Seal the lid of a small motor terminal box to IP55 against splashes and oil mist.

From the middle of the box: the rim is 114 square with 4 mm corner radii. The box's opening is a cross made of two rectangles, 104 x 84 and 84 x 104, which leaves solid corners for the lid's screws. The screws sit at x and y = ±49. Round each, the lid has a metal stop, 7 in diameter and 1 high, that touches the rim, so the gap is always 1 mm. The screw holes themselves are not sealed.

Dealers open the lid to connect cables, and the seal has to work again afterwards. 600 a year.

Since the stops fix the gap at 1 mm, thickness decides the squeeze. Closed-cell NBR/PVC sponge of 1.5 mm is pressed by a third, which needs little force from four screws and springs back when the lid is opened. EPDM sponge is just as soft, but mineral oil swells and softens it, so it is the wrong rubber for the oil mist. NBR/PVC resists the oil; its life in the mist is to be tested.

The sealing line must run inside the screws, because water can come down their holes. So I notch the corners, and the sponge steps inward round each stop with 0.25 mm of room. It is 3.25 wide there, the narrowest place, and 4.5 along the sides.

The inner edge follows the cross-shaped opening. The outer edge is 113 square, 0.5 inside the rim, so the squeezed sponge does not bulge out. A steel-rule die cuts outline, opening and notches in one stroke.

The part in FreeCAD (millimetres):

```python
"""Small lid gasket."""

import math
import FreeCAD as App
import Part
from FreeCAD import Vector

CAST_R = 4
FOAM = 1.5  # closed-cell NBR/PVC sponge, for the oil mist
FOAM_INSET = 0.5
STOP_D = {3: 6, 4: 7, 5: 10, 8: 15}
BOX_TOP = 114
BOX_CORNER = 4
BOX_WALL = 5
BOX_NARROW = 84
LID_SCREW = 49


def corners(xs, y):
    return [(x, side * y) for x in xs for side in (-1, 1)]


def rounded(length, width, radius, thickness, at=(0, 0)):
    box = Part.makeBox(length, width, thickness, Vector(at[0] - length / 2, at[1] - width / 2, 0))
    upright = [e for e in box.Edges if e.BoundBox.ZLength > thickness / 2]
    return box.makeFillet(radius, upright)


LID_SCREWS = corners((-LID_SCREW, LID_SCREW), LID_SCREW)


def small_opening(thickness):
    length = BOX_TOP - 2 * BOX_WALL
    along_x = rounded(length, BOX_NARROW, CAST_R, thickness)
    along_y = rounded(BOX_NARROW, length, CAST_R, thickness)
    return along_x.fuse(along_y).removeSplitter()


thickness = FOAM
shape = rounded(BOX_TOP - 2 * FOAM_INSET, BOX_TOP - 2 * FOAM_INSET, BOX_CORNER, thickness)
opening = small_opening(thickness)
screw = 4
stops = LID_SCREWS

r, reach = STOP_D[screw] / 2 + 0.25, 40
part = shape.cut(opening)
for x, y in stops:
    corner = (x + math.copysign(reach, x), y + math.copysign(reach, y))
    part = part.cut(rounded(2 * (reach + r), 2 * (reach + r), r, thickness, at=corner))

result = part.removeSplitter()
Part.show(result)
```
